- Job: roof of a small quadcopter. It ties eight posts together and carries the battery on top.
- Datum: the middle of the rotors, nose toward −y.
- Posts below, M3 screws from above: (±16, −56), (±13.5, −22), (±13.5, 22), (±10, 61.5). An action camera mount on the front four adds 4 N.
- Battery: up to 180 g, 9 N at 5 g, at worst centred near y = 3. Two straps wrap round plate and pack, one between the middle post pairs and one behind them. A 2 mm rubber pad, glued to the plate, holds the pack above the heads of the rear four screws, which stand 1.65 mm high.
- The pilot's camera tilts on an axis at y = −50, 12 mm below the plate's underside. Its shell is 21.8 mm square to 4.4 mm ahead of the axis and tapers forward from there, to 18.8 mm square at 10 mm. It must reach 35 degrees and stop there against this plate.
- Dry outdoor use, with crashes.
- Needed: 300 a year.

I check the thickness against the battery load. Between posts 44 mm apart, 9 N gives 9 × 44 / 4 = 99 N mm. At y = 3 the plate is 24.6 mm wide with a window of about 6 mm, so about 18.5 mm of 2 mm sheet carries it at about 8 MPa. Phenolic laminate takes that easily, and it is routed flat with no second side to work.

The flanks draw in to 12.3 mm from the middle between the post pairs, and again behind them, so each strap has a lane and cannot wander past a post.

At the nose the plate is notched back to y = −49. The camera's tapered front rises into the notch, and its shell meets the notch's edge at 35 degrees, so the plate is the stop. Lobes of 3.6 mm radius keep material round the nose screws. Rows of windows along the middle and sides take out mass.

The model, in FreeCAD:

```python
"""Top plate."""

import math
import FreeCAD as App
import Part
from FreeCAD import Vector

POST_X, POST_Y = 13.5, 22  # the four posts that stand on the arm roots
NOSE_X, NOSE_Y = 16, -56  # drawn in from the front propellers
TAIL_X, TAIL_Y = 10, 61.5
PLATE_T = 2
SIDES = (1, -1)
M3_CLEAR = 3.2
LOBE_R, POST_LOBE_R = 3.6, 4
TOP_NOTCH, TOP_NECK, TOP_WAIST = (6.5, -49, 3), (16, -33, 25), (12.3, -14, 6)
TOP_TAIL = [(12.3, 12, 6), (17.3, 18.5, 2), (17, 25, 3), (11.3, 40, 12), (15, 53, 3), (14.6, 66.3, 1.5), (5, 64.5, 6)]
BAY_Y, BAY_PITCH, BAYS = 3, 21, 3  # windows along the battery seat
BAY_WINDOW = [(1.8, -7, 1.2), (3.1, -2, 3), (1.8, 7, 1.2)]
SIDE_WINDOW = [(5.8, 0, 1.2), (9.5, -4.8, 1.2), (9.5, 4.8, 1.2)]
BROW_WINDOWS = [[(2, -17, 1.2), (8.5, -17, 1.2), (8.5, -7, 1.2)], [(2, -43, 1.5), (11, -43, 1.5), (8, -26, 1.5), (2, -26, 1.5)]]


def outline(corners):
    """A flat face through corners (x, y, radius)."""
    points, turns = [Vector(x, y, 0) for x, y, _ in corners], []
    for k, (here, (_, _, radius)) in enumerate(zip(points, corners)):
        back, ahead = (points[k - 1] - here).normalize(), (points[(k + 1) % len(points)] - here).normalize()
        half = back.getAngle(ahead) / 2
        run, inset = radius / math.tan(half), radius / math.sin(half) - radius
        turns.append((here + back * run, here + (back + ahead).normalize() * inset, here + ahead * run))
    edges = []
    for turn, following in zip(turns, turns[1:] + turns[:1]):
        edges.append(Part.Arc(*turn).toShape())
        edges.append(Part.LineSegment(turn[-1], following[0]).toShape())
    return Part.Face(Part.Wire(edges))


def both_x(half):
    return half + [(-x, y, r) for x, y, r in reversed(half)]


def lobe(before, centre, radius, after):
    """The corner whose rounding is concentric with a post."""
    normals = []
    for point, way in ((before, 1), (after, -1)):
        dx, dy = point[0] - centre[0], point[1] - centre[1]
        normals.append(math.atan2(dy, dx) + way * math.acos(radius / math.hypot(dx, dy)))
    half = (normals[1] - normals[0]) % math.tau / 2
    reach = radius / math.cos(half)
    return centre[0] + reach * math.cos(normals[0] + half), centre[1] + reach * math.sin(normals[0] + half), radius


def pair(x, y):
    return [(side * x, y) for side in SIDES]


NOSE_POSTS, TAIL_POSTS = pair(NOSE_X, NOSE_Y), pair(TAIL_X, TAIL_Y)
MOUNT_SCREWS = NOSE_POSTS + pair(POST_X, -POST_Y)
ROOF_SCREWS = pair(POST_X, POST_Y) + TAIL_POSTS
BAY_YS = [BAY_Y + k * BAY_PITCH for k in range(BAYS)]
TOP_NOSE = [TOP_NOTCH, lobe(TOP_NOTCH, (NOSE_X, NOSE_Y), LOBE_R, TOP_NECK), TOP_NECK]

up = Vector(0, 0, PLATE_T)
plate = outline(both_x(TOP_NOSE + [lobe(TOP_NECK, (POST_X, -POST_Y), POST_LOBE_R, TOP_WAIST), TOP_WAIST] + TOP_TAIL)).extrude(up)

windows = [outline(both_x(BAY_WINDOW)).translated(Vector(0, y, 0)) for y in BAY_YS]
for side in SIDES:
    side_window = outline([(side * x, y, r) for x, y, r in SIDE_WINDOW])
    windows += [side_window.translated(Vector(0, y + BAY_PITCH / 2, 0)) for y in BAY_YS[:-1]]
    for window in BROW_WINDOWS:
        windows.append(outline([(side * x, y, r) for x, y, r in window]))

holes = [Part.makeCylinder(M3_CLEAR / 2, PLATE_T, Vector(x, y, 0)) for x, y in MOUNT_SCREWS + ROOF_SCREWS]

result = plate.cut([window.extrude(up) for window in windows] + holes)
Part.show(result)
```
